A welding carriage follows an upright steel plate by two rollers, each in a fork close to the arc.
Requirements for the roller, measured from its axis:
- It turns on a 6 mm steel pin, through a dry composite bush of 6 mm bore, 8 mm outside and 10 mm length, which is pressed into it.
- The fork is 14 mm wide inside. Its back wall is 16 mm from the axis, with a screw head in front of it 14.8 mm away, and its tips reach 10 mm the other way. The roller must touch the plate at least 2 mm before the tips do.
- It presses on the plate with up to 200 N while rolling at walking pace or slower.
- It meets mill scale, small beads of spatter, radiant heat and rain, with no lubrication.
- Quantity: 400 a year.

Spatter and rust are what stop a roller here. Phosphor bronze doesn't rust, carries heat away from the arc side, and steel spatter sticks to it poorly. It is turned from bar in one clamping, bore and rim together, so the two run true.

The diameter has to lie between the fork's tips and its back wall. At 26 mm the roller stands 3 mm beyond the tips, and clears the back wall by 3 mm and the screw head by nearly 2. It is 13.4 mm wide, which leaves 0.3 mm at each side: enough for some dust, too little to let it tilt much.

Both rims are rounded to 4 mm, so the roller climbs a bead of spatter instead of catching on it. A 5.4 mm flat band remains to run on the plate. The bore is 8 mm for the pressed bush, with a small lead-in at the upper end, where the bush enters. At 200 N the bush carries 200 / (6 x 10) = 3.3 MPa, which is light for a dry composite bush.

CAD program (CadQuery, mm):

```python
"""Guide roller."""

import cadquery as cq

FORK_GAP = 14
GUIDE_BUSH = (8, 10)
GUIDE_D = 26
GUIDE_ROUND = 4
LEAD_IN = 0.4

width = FORK_GAP - 0.6
roller = (
    cq.Workplane("XY")
    .cylinder(width, GUIDE_D / 2)
    .edges("%CIRCLE")
    .fillet(GUIDE_ROUND)
    .faces(">Z")
    .workplane()
    .hole(GUIDE_BUSH[0])
    .faces(">Z")
    .edges(cq.selectors.RadiusNthSelector(0))
    .chamfer(LEAD_IN)
)

result = roller
```
